Design the soft foot for a quadcopter's front right arm; the rear left one takes it too. The arm's end is 5 mm thick. Seen from above with the motor's axis as datum and the arm's line pointing outward, it has prongs at -45 and 45 degrees reaching 18.3 mm, a lug at 135 degrees reaching 11.5 mm, and a neck about 5 mm wide running inward. Three M2 screws pass up through foot and arm into the motor at those three angles, on circles of 12 to 16 mm, with heads 1.3 mm high. They must stay tight, and no metal may touch a sports-hall floor. Elsewhere a plate hangs 2 mm below the arm's underside and must stay off the floor as well. The craft weighs 4.7 N with its battery and lands on four feet. The mould must open in one straight pull; 3,000 pieces a year.

The foot is a cup of TPU that pushes onto the arm's end, moulded with its opening upward. Its floor is 3 mm thick, which keeps the plate under the craft 1 mm clear of the ground. The wall is about 1.75 mm and rises the full 5 mm of the arm.

Screws that clamp soft plastic work loose. The three slots are therefore 4.2 mm wide and take flanged steel bushes that bear on the arm. A recess 5.6 mm wide and 1.9 mm deep leaves 1.1 mm of floor, and the bush's flange squeezes this by 0.2 mm to hold the foot. The same recess hides the screw heads, 0.5 mm above the sole. The slots run radially from the motor's axis, so other motor patterns fit.

The outer wall has 1 degree of draft and the pocket half a degree. The end where the neck leaves is open and leans by 3 degrees, because the mould's core shuts against its cavity there.

The model, in CadQuery:

```python
"""Foot A. Front right and rear left: a soft cup round the arm's end, held by the bushes on the motor screws."""

from math import atan2, degrees, hypot, radians, tan
import cadquery as cq

MOTOR_X, MOTOR_Y = 72.75, 53
PLATE_T = 2
ARM_T = 5
BRACE_Z = 1
ARM_Z = BRACE_Z + PLATE_T
POST_XY = 20.3
ARM_ANGLE = degrees(atan2(MOTOR_Y - POST_XY, MOTOR_X - POST_XY))
ARM_L = hypot(MOTOR_X - POST_XY, MOTOR_Y - POST_XY)
ARM_END = [(-9, -2.6, 6), (21.2, -20.8, 3.2), (7.4, 0, 3.3), (21.2, 20.8, 3.2), (-2.2, 6.8, 2.4), (-6.6, 10.6, 2.6), (-11.3, 2.6, 4)]
ARM_ROOT = [(17.6, 23.5), (24.4, 18)]  # where the arm's two sides meet the frame
MOTOR_PCD, MOTOR_PCD_MAX = 12, 16  # standard M2 motor patterns
MOTOR_SCREW_ANGLES = (-45, 45, 135)
FOOT_WALL, FOOT_U, FOOT_RECESS, FOOT_RECESS_W = 1.8, -12.3, 1.9, 5.6  # the screw heads lie 0.5 above the sole
BUSH_D = 4.2
DRAFT, SHUT_OFF = 1, 3  # faces at which a mould's core shuts on its cavity lean further


def corners(points):
    """A closed wire from corners (x, y, radius)."""
    wire = cq.Wire.makePolygon([cq.Vector(x, y, 0) for x, y, _ in points], close=True)
    for x, y, radius in points:
        if radius:
            corner = min(wire.Vertices(), key=lambda v: hypot(v.X - x, v.Y - y))
            wire = wire.fillet2D(radius, [corner])
    return wire


ARM_PLACE = cq.Location((MOTOR_X, MOTOR_Y, 0), (0, 0, 1), ARM_ANGLE)


def arm_outline():
    """The arm from above: u (the model's x) runs outward from the motor's axis, v (its y) across. The foot's sole lies at z = 0."""
    root = [(*(ARM_PLACE.inverse * cq.Location((x, y, 0))).toTuple()[0][:2], 0) for x, y in ARM_ROOT]
    return corners(ARM_END + root)


def motor_slots(width, depth):
    first, last = MOTOR_SCREW_ANGLES[0], MOTOR_SCREW_ANGLES[-1]
    return (
        cq.Workplane("XY")
        .polarArray((MOTOR_PCD + MOTOR_PCD_MAX) / 4, first, last - first, len(MOTOR_SCREW_ANGLES))
        .slot2D((MOTOR_PCD_MAX - MOTOR_PCD) / 2 + width, width)
        .extrude(depth)
    )


FOOT_FLOOR = ARM_Z
FOOT_H = FOOT_FLOOR + ARM_T


def foot_pocket():
    """The room for the arm's end, open toward the frame."""
    stub = [(FOOT_U - 6, v, 0.5) for v in (ARM_END[-1][1] + 0.2, ARM_END[0][1] - 0.2)]
    floor = corners(ARM_END + stub)
    rim = floor.offset2D(ARM_T * tan(radians(DRAFT / 2)), "intersection")[0]
    pocket = cq.Solid.makeLoft(
        [floor.moved(cq.Location((0, 0, FOOT_FLOOR))), rim.moved(cq.Location((0, 0, FOOT_H)))], True
    )
    return cq.Workplane(obj=pocket)


def foot_blank():
    outline = arm_outline()
    sole = outline.offset2D(FOOT_WALL - FOOT_H * tan(radians(DRAFT)))[0]
    rim = outline.offset2D(FOOT_WALL)[0].moved(cq.Location((0, 0, FOOT_H)))
    blank = cq.Workplane(obj=cq.Solid.makeLoft([sole, rim], True))
    # the open end leans
    end = cq.Plane(origin=(FOOT_U, 0, FOOT_H), xDir=(0, 1, 0), normal=(1, 0, tan(radians(SHUT_OFF))))
    return blank.cut(cq.Workplane(end).rect(ARM_L, ARM_L).extrude(-ARM_L))


result = (
    foot_blank()
    .cut(foot_pocket())
    .cut(motor_slots(BUSH_D, FOOT_FLOOR))
    .cut(motor_slots(FOOT_RECESS_W, FOOT_RECESS))
)
```
